It carries a sensor module outside a pneumatic unit, and the module's two sensing heads inside. Sizes in mm: x outward from the unit's axis, z up from the body's underside.

- Body: its side lies at x 34 below z 42 and at x 30 above, under an overhang at z 82. M5 threads at (y, z) −15, 69 and 15, 23.5. A pocket 30 wide spans z 27 to 47, and a window 13 wide, for the heads' noses, z 19.5 to 73.5; both reach in to x 28.
- A mounting bracket allows nothing beyond y ±21. A hose leaves at z 7.5.
- Heads: 11.8 long, noses at x 28.2, y 0, z 24 and 69. Each foot is 15 wide, with an M3 screw 8 to one side (lower head −y, upper head +y) and 3 toward the other head; they are set by ±1 in height.
- Module: one M5 screw at z 55.3; a 6 mm socket, 7 long, on its back, 8.3 beside and 2.3 below the screw; case from y −4.7 to 12.8, with a connector below that can be swivelled.
- Weld spatter. 1,000 a year.

The back must follow a stepped body and hold two heads to a tenth of a millimetre, so I mill it from 6061-T6 plate, from the back and then the front. It fills the 42 mm of width and runs from z 18 to 81.5, between hose and overhang.

A rib 29.8 mm wide centres it in the body's 30 mm pocket. The heads stand on a floor at x 40, which puts their noses at 28.2. Two pockets 15.2 mm wide guide their feet, so a head can only move along the stroke when it is set.

The front face at x 48 leaves 8 mm of floor for the M3 and M5 threads. A 6.2 mm hole takes the module's socket and so stops the module from turning on its single screw.

A wall 10.5 mm high beside the module and a 2 mm roof above it shield its inner part from spatter, but the roof ends at y 7 and leaves the last 5.8 mm of the case's width open from above. It must run on to the wall at y 13.3, with a 2 mm radius in the corner, which clears the case. The rest stands free. The price is that the module must come off before its connector can be swivelled.

CAD program (CadQuery, mm):

```python
"""Sensor adapter. Carries the sensor outside and its heads inside; its origin is on the unit's axis, level with the underside of the body (the housing)."""

import math
import cadquery as cq

M3 = dict(d=3, pitch=0.5, drill=2.5, mouth=3.4, clear=3.4)
M5 = dict(d=5, pitch=0.8, drill=4.2, mouth=5.8, clear=5.5)
DRILL_POINT = 140
EDGE = 0.3  # edge break
STROKE = 40
TUBE_H = 56
SPIGOT_H = 1
CAP_H = 14
HOUSING_L = 68
HOUSING_H = 92
TOP_PLATE_T = 10
FACE_W = 42  # across the mounting faces
NECK_L, NECK_H = 60, 40
NECK_TOP = HOUSING_H - TOP_PLATE_T
NECK_Z = NECK_TOP - NECK_H
WING_W = 30
ADAPTER_SCREWS = ((-15, 69), (15, 23.5))  # y and z
PISTON_H = 12
STEM_SEAT_DEPTH = 4.5
BUMPER_H = 3
BUMPER_SUNK = 2
STEM_L = 69
WAIST_L = 8
ADAPTER_Z0, ADAPTER_Z1, ADAPTER_STEP_Z = 18, 81.5, NECK_Z + 1
ADAPTER_FACE, GUARD_FACE = 48, 58.5  # from the axis
GUARD_Y, GUARD_Z = 13.3, 32.3  # wall beside the sensor; the module is lifted off to swivel its connector block
ROOF_Y0, ROOF_Y1, ROOF_T = -5, 7, 2  # wall above the sensor
POCKET_FLOOR, POCKET_H, POCKET_PLAY = 40, 38, 0.1  # room for heads and leads
PILOT_W, PILOT_L, PILOT_H, PILOT_R, PILOT_Z = WING_W - 0.2, 6, 2, 1, 33  # centres it in the body's 30 mm pocket
SOCKET_HOLE_D = 6.2  # takes the module's socket, which clocks the module on its one screw
HEAD_HOLE = dict(thread=M3, depth=5, drilled=6)
SENSOR_Z = 55.3
HEAD_FOOT_R = 3.5
HEAD_SCREW_Y = 8
HEAD_SCREW_Z = 3
SWITCH_OFFSET = 3.5  # a head switches when the target half covers it, with their axes so far apart
SWITCH_EARLY, HEAD_ADJUST = 1, 1  # it is set in its slot to switch so far before the end of the stroke; travel each way
SOCKET_Y = 8.3
SOCKET_Z = -2.3
Z_TUBE = CAP_H
Z_HOUSING = Z_TUBE + TUBE_H
Z_PISTON = Z_TUBE + SPIGOT_H + BUMPER_H - BUMPER_SUNK
Z_ROD = Z_PISTON + PISTON_H - STEM_SEAT_DEPTH
BRIDGE_HOLE = STEM_L + WAIST_L / 2
Z_BRIDGE = Z_ROD + BRIDGE_HOLE
HEAD_OUT = SWITCH_OFFSET - SWITCH_EARLY  # each head lies so far beyond the target's end position
HEAD_Z = {-1: Z_BRIDGE - Z_HOUSING - HEAD_OUT, 1: Z_BRIDGE - Z_HOUSING + STROKE + HEAD_OUT}  # in the housing: retracted, extended
HEAD_SCREWS = [(end * HEAD_SCREW_Y, z - end * HEAD_SCREW_Z) for end, z in HEAD_Z.items()]
POCKET_W = HEAD_SCREW_Y + 2 * (HEAD_FOOT_R + POCKET_PLAY)
POCKETS = [(end * HEAD_SCREW_Y / 2, z + end * (HEAD_ADJUST + HEAD_FOOT_R - POCKET_H / 2)) for end, z in HEAD_Z.items()]


def point_length(d, angle=DRILL_POINT):
    return d / 2 / math.tan(math.radians(angle / 2))


def turned(*profile):
    """A solid of revolution about z, from (radius, z) corners."""
    return cq.Workplane("XZ").polyline(profile).close().revolve(360, (0, 0, 0), (0, 1, 0))


def tapped_hole(hole):
    """The room of a blind thread below z = 0: chamfer, thread, core hole."""
    t = hole["thread"]
    return turned(
        (0, 0),
        (t["mouth"] / 2, 0),
        (t["d"] / 2, (t["d"] - t["mouth"]) / 2),
        (t["d"] / 2, -hole["depth"]),
        (t["drill"] / 2, -hole["depth"]),
        (t["drill"] / 2, -hole["drilled"]),
        (0, -hole["drilled"] - point_length(t["drill"])),
    )


back, foot = NECK_L / 2, HOUSING_L / 2
face = cq.Workplane("YZ", origin=(ADAPTER_FACE, 0, 0))

# follows the step of the housing
adapter = (
    cq.Workplane("XZ")
    .polyline([
        (back, ADAPTER_STEP_Z), (foot, ADAPTER_STEP_Z), (foot, ADAPTER_Z0),
        (ADAPTER_FACE, ADAPTER_Z0), (ADAPTER_FACE, ADAPTER_Z1), (back, ADAPTER_Z1),
    ])
    .close()
    .extrude(FACE_W / 2, both=True)
)
pilot = (
    cq.Workplane("YZ", origin=(foot - PILOT_H, 0, PILOT_Z))
    .rect(PILOT_W, PILOT_L)
    .extrude(PILOT_H)
    .edges("|X")
    .fillet(PILOT_R)
)

# walls that keep weld spatter off the sensor
guard = (
    cq.Workplane("YZ", origin=(ADAPTER_FACE, GUARD_Y, GUARD_Z))
    .rect(FACE_W / 2 - GUARD_Y, ADAPTER_Z1 - GUARD_Z, centered=False)
    .extrude(GUARD_FACE - ADAPTER_FACE)
)
roof = (
    cq.Workplane("YZ", origin=(ADAPTER_FACE, ROOF_Y0, ADAPTER_Z1 - ROOF_T))
    .rect(ROOF_Y1 - ROOF_Y0, ROOF_T, centered=False)
    .extrude(GUARD_FACE - ADAPTER_FACE)
)
adapter = adapter.union(pilot).union(guard).union(roof)
adapter = adapter.faces("<X").edges().chamfer(EDGE)
adapter = adapter.faces(">X").edges().chamfer(EDGE)

# the sides of each pocket guide the foot of one head
pocket = cq.Workplane("YZ").rect(POCKET_W, POCKET_H).extrude(POCKET_FLOOR).edges("|X").fillet(HEAD_FOOT_R)
for y, z in POCKETS:
    adapter = adapter.cut(pocket.translate((0, y, z)))

# the module covers it
adapter = (
    adapter.copyWorkplane(face)
    .pushPoints([(SOCKET_Y, SENSOR_Z + SOCKET_Z)])
    .cskHole(SOCKET_HOLE_D, SOCKET_HOLE_D + 2 * EDGE, 90, ADAPTER_FACE - POCKET_FLOOR)
)

head_hole = tapped_hole(HEAD_HOLE).rotate((0, 0, 0), (0, 1, 0), -90)
for y, z in HEAD_SCREWS:
    adapter = adapter.cut(head_hole.translate((POCKET_FLOOR, y, z)))

adapter = adapter.copyWorkplane(face).pushPoints(ADAPTER_SCREWS).hole(M5["clear"], ADAPTER_FACE)
adapter = adapter.copyWorkplane(face).pushPoints([(0, SENSOR_Z)]).cskHole(M5["d"], M5["mouth"], 90, ADAPTER_FACE)

result = adapter
```
